A cap must close the open side of a robot's tilting wrist joint and keep the reducer's grease in. The datum is the outer face of the reducer's 147 mm flange, which lies 4 mm deep in a 148 mm recess of the yoke. The reducer's body, 115 mm in diameter and with an O-ring in a groove 3 mm up, stands 32.5 mm out of that face. Its spinning input, 54 mm wide, reaches 47.5 mm with its screw heads. Twelve M5 heads, 5 mm high, stand on a 132 mm circle, the first at 15°. The yoke has sixteen M5 threads on a 164 mm circle, the first at 0°, and is 184 mm across. There is no working load, only knocks against machines and coolant spray. Plan for 400 a year.

Everything here is round, so the cap is turned from 6061 bar and then drilled and notched on a mill. At 400 a year that avoids a pattern and the porosity of a casting, which could let grease through.

A 115 mm bore fits over the reducer's body, centres the cap and closes on the O-ring. Its inner face stays 0.5 mm off the reducer's flange, so the rim seats firmly on the yoke. Twelve pockets, 10 mm wide, clear the reducer's screw heads by 1 mm in height.

Inside, the room narrows to 60 mm and ends at 49 mm, 1.5 mm beyond the spinning screw heads. A 4 mm end wall covers it.

Outside, the cap steps down from 176 to 160 to 84 mm in diameter. The sixteen screws stand in 11 mm notches cut into the middle step, so the heads are partly sunk in it yet open to a key.

The part in CadQuery (millimetres):

```python
"""Wrist cap."""

import math
import cadquery as cq

DRILL_POINT = 140
LEAD = 0.5  # chamfer on turned edges
CLEAR = {5: 5.5}
REDUCER_OD, REDUCER_PCD, REDUCER_COUNT, REDUCER_BODY, REDUCER_DEPTH = 147, 132, 12, 115, 32.5
CAP_START, CAP_SPIGOT = 0.5, 4
CAP_STEPS, CAP_ROOM = [(88, 20), (80, 37), (42, 53)], (60, 49)  # radius and height of each step; diameter and height of the room's end
CAP_SCREW_PCD, CAP_SCREW_COUNT = 164, 16
CAP_NOTCH_D, CAP_NOTCH_DEPTH = 11, 18
CAP_RELIEF_D, CAP_RELIEF_DEPTH = 10, 5.5  # for the heads of the reducer's own screws


def point_length(d):
    return d / 2 / math.tan(math.radians(DRILL_POINT / 2))


def wrist_cap_profile():
    """From the outer face of the reducer's flange outward."""
    (rim, low), (step, middle), (dome, top) = CAP_STEPS
    seat, spigot, floor = REDUCER_BODY / 2, REDUCER_OD / 2, REDUCER_DEPTH + 0.5
    return [
        (seat, CAP_START + LEAD), (seat + LEAD, CAP_START),
        (spigot - LEAD, CAP_START), (spigot, CAP_START + LEAD),
        (spigot, CAP_SPIGOT),
        (rim - LEAD, CAP_SPIGOT), (rim, CAP_SPIGOT + LEAD),
        (rim, low - 2), (rim - 2, low),
        (step, low), (step, middle - 3), (step - 3, middle),
        (dome + 14, middle), (dome, top), (0, top),
        (0, CAP_ROOM[1]), (CAP_ROOM[0] / 2, CAP_ROOM[1]),
        (CAP_ROOM[0] / 2 + 14, floor), (seat, floor),
    ]


cap = cq.Workplane("XZ").polyline(wrist_cap_profile()).close().revolve(360, (0, 0, 0), (0, 1, 0))

# screw holes, each in a notch down the side of the middle step
cap = (
    cap.copyWorkplane(cq.Workplane("XY", origin=(0, 0, CAP_STEPS[1][1])))
    .polarArray(CAP_SCREW_PCD / 2, 0, 360, CAP_SCREW_COUNT)
    .cboreHole(CLEAR[5], CAP_NOTCH_D, CAP_NOTCH_DEPTH)
)

# drilled reliefs in the spigot's face
relief_end = CAP_START + CAP_RELIEF_DEPTH
relief = (
    cq.Workplane("XZ")
    .polyline([
        (0, CAP_START),
        (CAP_RELIEF_D / 2, CAP_START),
        (CAP_RELIEF_D / 2, relief_end),
        (0, relief_end + point_length(CAP_RELIEF_D)),
    ])
    .close()
    .revolve(360, (0, 0, 0), (0, 1, 0))
)
reliefs = (
    cq.Workplane("XY")
    .polarArray(REDUCER_PCD / 2, 180 / REDUCER_COUNT, 360, REDUCER_COUNT)
    .eachpoint(relief.val())
)

result = cap.cut(reliefs)
```
